- Closes the gear case on the side of a sewer crawler's chassis and carries three wheel-bearing bosses. 400 a year, used left and right.
- Datum: middle axle, on the cover's inner face; x along the chassis, z up.
- Bosses at x = -150, 0 and 150: spigot 32 mm, four M3 threads on a 41 mm circle, at 45° to x. Each boss has an O-ring of 24 mm radius on its face and bears on the outer face.
- Six fixed gear pins, 7.96 mm, at x = ±37.5, ±75 and ±112.5, reach 2.5 mm past the inner face and need steadying.
- M4 threads in the chassis: z = ±30 at x = ±37.5 and ±112.5; z = ±22.5 at x = ±172.5. At z = 30 there are three for a lifting lug, at x = 90, 112.5 and 132, mirrored on the other side. The chassis can have more threads where the cover needs them.
- The chassis seal runs 25 mm from the line of axles.
- Recess 364.4 mm long; tyres start 14 mm outboard of the inner face.
- 0.7 bar inside; sewage and scraping outside.

Grit and debris scrape the outside, so I use 304 plate, 4.76 mm thick, laser-cut to 364 × 71 mm and then bored where fits matter. Gas at 0.7 bar on the sealed area of about 17,000 mm² pushes with 1,190 N, only 74 N on each of 16 screws. Pressure therefore does not set the thickness. The pin pockets do: they are 3 mm deep and 8.06 mm wide, and must stay blind to keep the case tight, which leaves 1.76 mm of floor.

The boss screws go in from the inner face, countersunk flush so they clear the gears. They sit at 20.5 mm radius, inside the boss's O-ring, so their holes need no seals of their own.

The lug holes are repeated at the mirrored end. One cover then fits both sides, and the spare positions simply take ordinary cover screws.

CAD program (build123d, mm):

```python
"""Side cover. Origin on the middle axle, on the outer face; the inner face, the brief's datum, is up at z = 4.76. y is the brief's z."""

import math
from build123d import *

SIDES = (-1, 1)  # below and above the line of axles
CLEARANCE = {2: 2.4, 2.5: 2.9, 3: 3.4, 4: 4.5, 5: 5.5}
SINK = 2.24  # ISO 10642 head over thread diameter
POINT = math.tan(math.radians(20)) / 2  # height of a 140 degree drill point over its diameter
PLATE = 4.76  # stainless plate of lid, side covers and links
AXLE_PITCH = 150
AXLES = (0, AXLE_PITCH, 2 * AXLE_PITCH)
MIDDLE = AXLES[1]
MODULE = 1.5
TEETH = 25
GEAR_STEP = MODULE * TEETH
GEAR_ROW = [k * GEAR_STEP for k in range(9)]
IDLERS = [y for y in GEAR_ROW if y not in AXLES]
BUSH_BORE = 8  # ISO 2795 sintered bush, H7 once it is pressed in
PIN_D = BUSH_BORE - 0.04
COVER_Y, COVER_Z = (-32, 332), 35.5
LUG_SCREWS = [(y, 30) for y in (240, GEAR_ROW[7], 282)]
COVER_RIM = [(y, s * 30) for y in GEAR_ROW[1::2] for s in SIDES] + [(y, s * 22.5) for y in (-22.5, AXLES[2] + 22.5) for s in SIDES]
COVER_SCREWS = sorted({*COVER_RIM, *[(AXLES[2] - y, z) for y, z in LUG_SCREWS]} - {*LUG_SCREWS})  # one cover serves both sides
BOSS_SPIGOT = 32
BOSS_PCD = 41


def around(radius, count, start=0):
    return [(radius * math.cos(a), radius * math.sin(a)) for a in (math.radians(start + k * 360 / count) for k in range(count))]


def section(*points):
    """Half the section of a round piece from (diameter, z) pairs; a third number chamfers that corner."""
    spots, line = [Vector(p[0] / 2, 0, p[1]) for p in points], []
    for k, p in enumerate(points):
        line += [spots[k] + (spots[n % len(spots)] - spots[k]).normalized() * p[2] for n in (k - 1, k + 1)] if len(p) > 2 else [spots[k]]
    return Face(Wire.make_polygon(line))


def bore(*steps, lead=0, tip=False):
    """Cuts a stepped hole, (diameter, depth) for each step, at the present locations."""
    line, top = [(0, 0)], 0
    for d, depth in steps:
        line += [(d + 2 * lead, 0), (d, -lead), (d, -depth)] if lead and not top else [(d, -top), (d, -depth)]
        top = depth
    add(Solid.revolve(section(*line, (0, -top - tip * POINT * steps[-1][0])), 360, Axis.Z), mode=Mode.SUBTRACT)


def countersunk(m, depth):
    bore((CLEARANCE[m], depth), lead=(SINK * m - CLEARANCE[m]) / 2)


with BuildPart() as cover:
    with BuildSketch():
        RectangleRounded(COVER_Y[1] - COVER_Y[0], 2 * COVER_Z, 6)
    extrude(amount=PLATE)
    with Locations(*[(y - MIDDLE, 0, PLATE) for y in AXLES]):
        bore((BOSS_SPIGOT, PLATE))
    with Locations(*[(y - MIDDLE + u, v, PLATE) for y in AXLES for u, v in around(BOSS_PCD / 2, 4, 45)]):
        countersunk(3, PLATE)
    with Locations(*[(y - MIDDLE, 0, PLATE) for y in IDLERS]):
        bore((PIN_D + 0.1, 3), lead=0.3)  # steadies the idler pins
    with Locations(*[(y - MIDDLE, z, PLATE) for y, z in COVER_SCREWS + LUG_SCREWS]):
        bore((CLEARANCE[4], PLATE))

result = cover.part
```
